- Right outer shell of a 14 kg survey drone's body; 100 a year. Datum: x from the centre plane, y from the nose, z from the ground.
- Meets the left shell at x 0 and the wing at x -100: Clark Y, chord 286, trailing edge at y 618, z 231, set at 2° with 0.75° dihedral.
- Bonded over frames cut to fit it, and to a 53.8 mm motor ring at y 1306 to 1322, z 240. The 5.7 mm heads of the firewall's four screws pass through the shells and bear on this ring at y 1315, 45° from the vertical; two are in this half.
- Encloses batteries 128 wide, y 108 to 316, z 123 to 213.
- Hands must reach the batteries and the electronics (y 662 to 892) from above, and a camera at y 425 from below.
- On the centre plane it admits a 9 mm pitot sleeve at z 150, 10 mm aerial spigots at y 582 and 971, an 8 mm button at y 469 and, from below, a 10 mm fin peg at y 1140. There a 10 mm tail joiner also leaves, rising 33° outward from z 226, and parallel to it, at y 1182, the tail servo's lead, 3.3 mm wide.
- Frames and tubes carry the wings' and the tail's loads. The two shells carry the batteries, 5.1 kg centred at y 212, back to the front bulkhead at y 368. They also carry the pusher from its ring forward to the tail frame at y 1140, and its thrust on to the wing: 0.5 kg at about y 1350, 2.5 N m and at most 120 N. Outdoors, -20 to 45 °C.

The frames and tubes take the wings' and the tail's loads. This shell has to hold its shape, shed air, survive knocks in the cold and, with the left one, carry the batteries and the pusher. At the rear end of the front opening, y 312, the batteries bend the pair by 5.1 × 9.81 × 0.1 = 5.0 N m per g; its section modulus there is about 10,700 mm³, which gives 0.5 MPa. The pusher bends the tail cone, 55 mm across, by 0.5 × 9.81 × 0.2 = 1.0 N m per g over 2,400 mm³, or 0.4 MPa, and its thrust adds 120 / 173 = 0.7 MPa. Even at 10 g both stay near 5 MPa, and polycarbonate yields at about 60. A wall this thin buckles before it yields, though. The belly, nearly flat over 50 mm, does so at about 3.6 × 2,300 × (1 / 50)² = 3.3 MPa; the batteries press it with 5.0 N m over 18,400 mm³, or 0.27 MPa per g, so it holds to about 12 g. The round tail cone buckles only at about 0.3 × 2,300 × 1 / 27.5 = 25 MPa. Polycarbonate, vacuum-formed to a 1 mm wall and then routed, does that with one mould.

Splitting the body at x 0 lets the half pull off sideways, and its top and belly lean 1.5° to release. The wing stub is formed in one with it and trimmed at x -100. Sections are squarish ovals, up to 95 mm in half width, because at their front end the batteries' lower corners would foul a plain ellipse of the same width and height. Behind the batteries the belly steps up by about 42 mm.

The three hatch openings straddle the seam, so each half carries half of each, with 9.5 mm corner radii against cracks. Three 30 × 7 mm slots let in cooling air for the electronics, and two 4 mm drains sit on the keel. The edge stops 0.075 mm short of the centre, which leaves a 0.15 mm glue line.

CAD program (CadQuery, mm):

```python
"""Right fuselage half."""

import math
import cadquery as cq

GLUE, SEAM = 0.1, 0.15  # bond lines: on a face, and between the rims of two half shells
HULL_ROWS = [(0, 6, 156, 150, 144, 2, 2), (2, 16, 163, 150, 138, 2, 2), (8, 31, 174, 151, 130, 2.3, 2.3), (18, 45, 184, 153, 124, 2.6, 2.5),
             (36, 60, 196, 156, 118, 2.8, 2.7), (68, 76, 213, 161, 112, 3, 2.8), (130, 90, 239, 170, 103, 3, 2.9), (210, 95, 262, 180, 98, 3, 2.9),
             (300, 93, 279, 190, 95, 3, 2.9), (345, 91, 284, 194, 95, 3, 2.9), (368, 90, 286, 197, 97, 3, 2.9), (390, 88, 287, 199, 108, 3, 2.9),
             (412, 87, 288, 201, 127, 3, 2.9), (436, 86, 289, 203, 135, 3, 2.9), (470, 84, 289, 205, 137, 3, 2.9), (530, 82, 288, 208, 137, 3, 2.9),
             (620, 78, 283, 212, 138, 3, 2.9), (720, 72, 277, 215, 141, 3, 2.9), (850, 61, 272, 220, 153, 2.9, 2.8), (980, 47, 269, 226, 173, 2.8, 2.7),
             (1100, 37, 268, 231, 191, 2.6, 2.5), (1210, 31, 268, 237, 204, 2.3, 2.3), (1300, 28, 268, 240, 212, 2.1, 2.1), (1335, 28, 268, 240, 212, 2.1, 2.1)]
HULL_WALL = 1.0
HULL_DRAFT = 1.5  # both halves lean away from the seam
NOSE_Z, TAIL_Y, PUSHER_Z = HULL_ROWS[0][3], HULL_ROWS[-1][0], HULL_ROWS[-1][3]
LAND, OPENING_R = 6, 9.5  # a hatch laps the skin round its opening
VENTS_Y, VENT_Z, VENT_LENGTH, VENT_WIDTH = (625, 665, 705), 160, 30, 7  # cooling air inlets
DRAINS_Y = (320, 612)
DRAIN_D = 4
SLEEVE_D = 9
AERIALS_Y = (582, 971)
AERIAL_SPIGOT = 10
BUTTON_Y = 469
BUTTON_D = 8
BELLY_Y = (378, 526)
BELLY_Z = 152
FIREWALL_Y = 1315
FIREWALL_HEAD_HOLE = 6.5
ROOT_X = 100
ROOT_CHORD = 286
WING_EDGE = (618, 231)
INCIDENCE = 2
DIHEDRAL = 0.75
EDGE = 0.8
CLARK_TOP = [(70, 6.0), (61, 7.3), (51, 8.3), (41, 8.85), (31, 8.9), (20, 8.2), (12, 6.7), (6, 4.75), (2.5, 2.9), (0.7, 1.4)]
CLARK_UNDER = [(0.7, -1.15), (2.5, -2.0), (6, -2.55), (12, -2.8), (20, -2.79)]
FAIRING_ROWS = [(5, -0.3, -0.4, -0.4), (0, 0, 0, 0), (-5, 0.5, 0.7, 1), (-11, 1.6, 2.2, 4), (-18, 3.5, 4.5, 9), (-27, 7, 8, 18), (-38, 12, 13, 30), (-52, 17, 18, 40)]  # out, growth in thickness, forward, aft
VEE, VEE_Z, TAIL_EDGE_Y = 33, 226, 1287
TAIL_JOINER_Y = -147
TAIL_JOINER_D = 10
TAIL_PLUG_Y = -105


def running_total(steps):
    """The sums of the steps so far, from 0."""
    marks = [0]
    for step in steps:
        marks.append(marks[-1] + step)
    return marks


def curve(xs, ys):
    """A smooth function through the points that never overshoots them."""
    rates = [(q - p) / (b - a) for a, b, p, q in zip(xs, xs[1:], ys, ys[1:])]
    slopes = [rates[0], *(2 * p * q / (p + q) if p * q > 0 else 0 for p, q in zip(rates, rates[1:])), rates[-1]]

    def value(x):
        k = min(max(sum(a <= x for a in xs) - 1, 0), len(xs) - 2)
        h = xs[k + 1] - xs[k]
        t = (x - xs[k]) / h
        return (1 + 2 * t) * (1 - t) ** 2 * ys[k] + t * (1 - t) ** 2 * h * slopes[k] + t * t * (3 - 2 * t) * ys[k + 1] + t * t * (t - 1) * h * slopes[k + 1]

    return value


def ring(points, marks=None):
    spline = cq.Edge.makeSpline(points, periodic=True, parameters=marks or list(range(len(points) + 1)))
    return cq.Wire.assembleEdges([spline])


def hull(inset=0.0, step=36, count=40):
    """A body along y through rows of full ovals, or the room that lies inset under its skin."""
    rows = HULL_ROWS
    marks = running_total(math.hypot(b[0] - a[0], b[1] - a[1]) for a, b in zip(rows, rows[1:]))
    columns = [curve(marks, column) for column in zip(*rows)]

    def spot(t, angle):
        y, half, top, mid, bottom, n_above, n_below = (f(t) for f in columns)
        c, s = math.sin(angle), -math.cos(angle)
        high, n = (top - mid, n_above) if s > 0 else (mid - bottom, n_below)
        r = (abs(c) ** n + abs(s) ** n) ** (-1 / n)
        return cq.Vector(r * c * half, y, mid + r * s * (high - math.tan(math.radians(HULL_DRAFT)) * abs(half * r * c)))

    def inside(t, angle):
        normal = (spot(t + 0.2, angle) - spot(t - 0.2, angle)).cross(spot(t, angle + 0.01) - spot(t, angle - 0.01))
        return spot(t, angle) - normal.normalized() * inset

    stations = []
    for a, b in zip(marks, marks[1:]):
        parts = math.ceil((b - a) / step)
        stations += [a + (b - a) * k / parts for k in range(parts)]
    stations.append(marks[-1])
    rings = [[inside(t, k * math.tau / count) for k in range(count)] for t in stations]
    rings[0] = [cq.Vector(p.x, rows[0][0] + inset, p.z) for p in rings[0]]
    rings[-1] = [cq.Vector(p.x, rows[-1][0] + 3 * abs(inset), p.z) for p in rings[-1]]  # open at the tail
    return cq.Solid.makeLoft([ring(r) for r in rings])


def inward(points, inset):
    """An anticlockwise run of points, less its two ends, moved in by inset."""
    points = [cq.Vector(p) for p in points]
    moved = []
    for before, here, after in zip(points, points[1:], points[2:]):
        a, b = here - before, after - here
        way = (a * a.Length**-2 + b * b.Length**-2).normalized()
        moved.append(here + cq.Vector(-way.y, way.x, 0) * inset)
    return moved


# The wing's own x runs outboard, y aft and z up, from the root's trailing edge.
WING_PLACE = (cq.Location((ROOT_X, *WING_EDGE))
              * cq.Location((0, 0, 0), (0, 1, 0), -DIHEDRAL)
              * cq.Location((0, 0, 0), (1, 0, 0), -INCIDENCE))


def slope(side):
    """Of the straight run to the trailing edge, on top (1) or underneath (-1)."""
    share, height = CLARK_TOP[0] if side > 0 else CLARK_UNDER[-1]
    return abs(height) / (100 - share)


def flank(side, y, inset=0.0):
    return y, side * (EDGE - y * slope(side) - inset * math.hypot(1, slope(side)))


def nose(chord, inset=0.0):
    def spot(share, height):
        return (share / 100 - 1) * chord, height / 100 * chord + math.copysign(EDGE, height) * min(share / 12, 1)

    return inward([(0, EDGE), *(spot(*p) for p in CLARK_TOP), (-chord, 0), *(spot(*p) for p in CLARK_UNDER), (0, -EDGE)], inset)


def fairing_rings(inset=0.0):
    rings, chord = [], ROOT_CHORD
    for k, (x, grow, forward, aft) in enumerate(FAIRING_ROWS):
        before, after = FAIRING_ROWS[max(k - 1, 0)], FAIRING_ROWS[min(k + 1, len(FAIRING_ROWS) - 1)]
        swell = grow + 0.2 - inset * math.hypot(1, (after[1] - before[1]) / (after[0] - before[0]))
        blunt = 2.8 + swell - 0.7 * grow  # a rounded trailing edge
        top = [(-2 + blunt * math.cos(a), blunt * math.sin(a)) for a in (0, 0.7, 1.3)] + [(-7, blunt + 0.5), (-16, blunt + 1.6), *(flank(1, y, fade * grow - swell) for y, fade in ((-32, 0.5), (-56, 0.2)))]
        under = [flank(-1, y, fade * grow - swell) for y, fade in ((-190, 0), (-140, 0.2), (-90, 0.5))] + [(-45, -blunt + 0.1), (-20, -blunt), (-7, -blunt)] + [(y, -z) for y, z in top[2:0:-1]]

        def stretch(y):
            return y - (forward - grow) * (y / chord) ** 2 + (aft - 0.3 * grow) * (1 + y / chord) ** 2

        section = [cq.Vector(p) for p in [*top, *nose(chord, -swell), *under]]
        rings.append([cq.Vector(x + inset * (k == 0), stretch(p.x), p.y) for p in section])
    return rings


def fairing(inset=0.0):
    """The stub that blends the left wing into the fuselage."""
    root = fairing_rings()[1]
    marks = running_total(math.sqrt((a - b).Length) for a, b in zip(root, root[1:] + root[:1]))
    return cq.Solid.makeLoft([ring(r, marks) for r in fairing_rings(inset)]).moved(WING_PLACE)


def fuselage_body(inset=0.0):
    """The fuselage with its left wing stub, or the room inside."""
    return cq.Workplane(obj=hull(inset)).union(cq.Workplane(obj=fairing(inset)))


# Place and length of each hatch. Its own z = 0 is the seam along its sides; y runs from the tongue to the latches.
FRONT_HATCH = (cq.Location((0, 66, 199), (1, 0, 0), 9.5), 256)
REAR_HATCH = (cq.Location((0, 672, 240), (1, 0, 0), 2), 216)
BELLY_COVER = (cq.Location((0, BELLY_Y[1], BELLY_Z), (1, 0, 0), 180), BELLY_Y[1] - BELLY_Y[0])  # its tongue is aft
HATCHES = (FRONT_HATCH, REAR_HATCH, BELLY_COVER)


def opening(place, length):
    room = (
        cq.Workplane("XY")
        .box(2 * ROOT_X - 2, length - 2 * LAND, 80 - LAND, centered=(True, False, False))
        .translate((0, LAND, LAND))
        .edges("|X")
        .fillet(OPENING_R)
    )
    return cq.Workplane(obj=room.val().moved(place))


def seam_holes():
    """Start inside the hull, way out and diameter of each drilled hole on the seam."""
    up, down = (0, 0, 1), (0, 0, -1)
    return [*(((0, y, PUSHER_Z), up, AERIAL_SPIGOT + 0.5) for y in AERIALS_Y),
            ((0, BUTTON_Y, PUSHER_Z), up, BUTTON_D + 2 * GLUE),
            ((0, TAIL_EDGE_Y + TAIL_JOINER_Y, PUSHER_Z), down, AERIAL_SPIGOT + 0.5),
            *(((0, y, PUSHER_Z), down, DRAIN_D) for y in DRAINS_Y)]


def fuselage_holes():
    """The same for all that is drilled in the left half."""
    outboard = (math.cos(math.radians(VEE)), 0, math.sin(math.radians(VEE)))
    tail = [((0, TAIL_EDGE_Y + y, VEE_Z), outboard, d) for y, d in ((TAIL_JOINER_Y, TAIL_JOINER_D + 0.5), (TAIL_PLUG_Y, 5))]
    firewall = [((0, FIREWALL_Y, PUSHER_Z), (1, 0, z), FIREWALL_HEAD_HOLE) for z in (1, -1)]
    return [*seam_holes(), *tail, *firewall]


def make_left_fuselage_half():
    side = (
        cq.Workplane("XY")
        .box(ROOT_X - SEAM / 2, TAIL_Y + 20, 400, centered=False)
        .translate((SEAM / 2, -10, 0))
    )
    half = fuselage_body().cut(fuselage_body(HULL_WALL)).intersect(side)

    sleeve = cq.Workplane("XZ", origin=(0, -1, NOSE_Z)).circle(SLEEVE_D / 2 + GLUE).extrude(-11)
    half = half.cut(sleeve)

    for place, length in HATCHES:
        half = half.cut(opening(place, length))

    vents = (
        cq.Workplane("YZ")
        .pushPoints([(y, VENT_Z) for y in VENTS_Y])
        .slot2D(VENT_LENGTH, VENT_WIDTH)
        .extrude(ROOT_X)
    )
    half = half.cut(vents)

    for start, way, d in fuselage_holes():
        drill = cq.Solid.makeCylinder(d / 2, 200, cq.Vector(start), cq.Vector(way))
        half = half.cut(cq.Workplane(obj=drill))
    return half


result = make_left_fuselage_half().mirror("YZ")
```
